A parcel drone films its route and landings with a small camera at its rear. The camera needs a mount on the upright rear frame.

Datum: midway between the two fixing holes on the frame's outer face.

- Fixing: two M3 holes 16 mm apart, side by side. The frame's top edge is 10 mm above them.
- Camera: 26 x 26 x 16 mm plus a 10 mm lens, 15 g, with two M3 threads 16 mm apart across its back. Its screws go in from behind.
- It must look backward and 30 degrees down.
- The body is 50 mm above the datum. The carton's top is 32 mm below it and runs 66 mm out from the frame; the view must pass over its end.
- Outdoors in rain; 12 a year.

Fifteen grams need no strength, only a steady angle, so a strip of sheet with one 30 degree bend is enough. I cut it by laser from 1.21 mm 5052-H32, which folds at a 1.5 mm inside radius, and anodise it.

The strip is 28 mm wide, 1 mm more than the camera on each side. Its foot lies on the frame and ends 6 mm below the screws. The bend comes 14 mm above them, past the frame's top edge, so the space behind the leaning arm is open for the camera's screws.

The arm is 28 mm long and carries the camera at its upper end. That puts the top at about 39 mm, 11 mm below the body, and the lens about 14 mm above the datum. From there the line of sight passes some 25 mm over the carton's far edge. All four holes are 3.4 mm, which leaves a little play to straighten the picture.

The part in CadQuery (millimetres):

```python
"""Camera bracket."""

import math
import cadquery as cq

SHEET_T, BEND_R = 1.21, 1.5
M3_LOOSE = 3.4


def polar(r, angle):
    return (r * math.cos(math.radians(angle)), r * math.sin(math.radians(angle)))


def swing(centre, r, angle):
    return (centre[0] + polar(r, angle)[0], centre[1] + polar(r, angle)[1])


CAMERA_W = 26
CAMERA_TILT = 30
CAMERA_PITCH = 16
BRACKET_W, BRACKET_FOOT, BRACKET_KNEE, BRACKET_ARM = 28, 6, 14, 28


def bracket_face():
    """The camera's seat on the bracket, whose origin lies between its screws on the frame's face."""
    tilt, reach = math.radians(CAMERA_TILT), BRACKET_ARM - CAMERA_W / 2
    knee = cq.Vector(0, SHEET_T, BRACKET_KNEE)
    return cq.Plane(
        origin=knee + cq.Vector(0, math.sin(tilt), math.cos(tilt)) * reach,
        xDir=(1, 0, 0),
        normal=(0, math.cos(tilt), -math.sin(tilt)),
    )


knee = (SHEET_T, BRACKET_KNEE)
back = (0, knee[1] + SHEET_T * math.tan(math.radians(CAMERA_TILT / 2)))
end = swing(knee, BRACKET_ARM, 90 - CAMERA_TILT)

bracket = (
    cq.Workplane("YZ")
    .polyline([(0, -BRACKET_FOOT), (SHEET_T, -BRACKET_FOOT), knee, end, swing(end, SHEET_T, 180 - CAMERA_TILT), back])
    .close()
    .extrude(BRACKET_W / 2, both=True)
)
bracket = bracket.edges("|X").edges(cq.selectors.NearestToPointSelector((0, *knee))).fillet(BEND_R)
bracket = bracket.edges("|X").edges(cq.selectors.NearestToPointSelector((0, *back))).fillet(BEND_R + SHEET_T)

for plane in (cq.Plane.named("XZ"), bracket_face()):
    screws = (
        cq.Workplane(plane)
        .pushPoints([(-CAMERA_PITCH / 2, 0), (CAMERA_PITCH / 2, 0)])
        .circle(M3_LOOSE / 2)
        .extrude(2 * SHEET_T, both=True)
    )
    bracket = bracket.cut(screws)

result = bracket
```
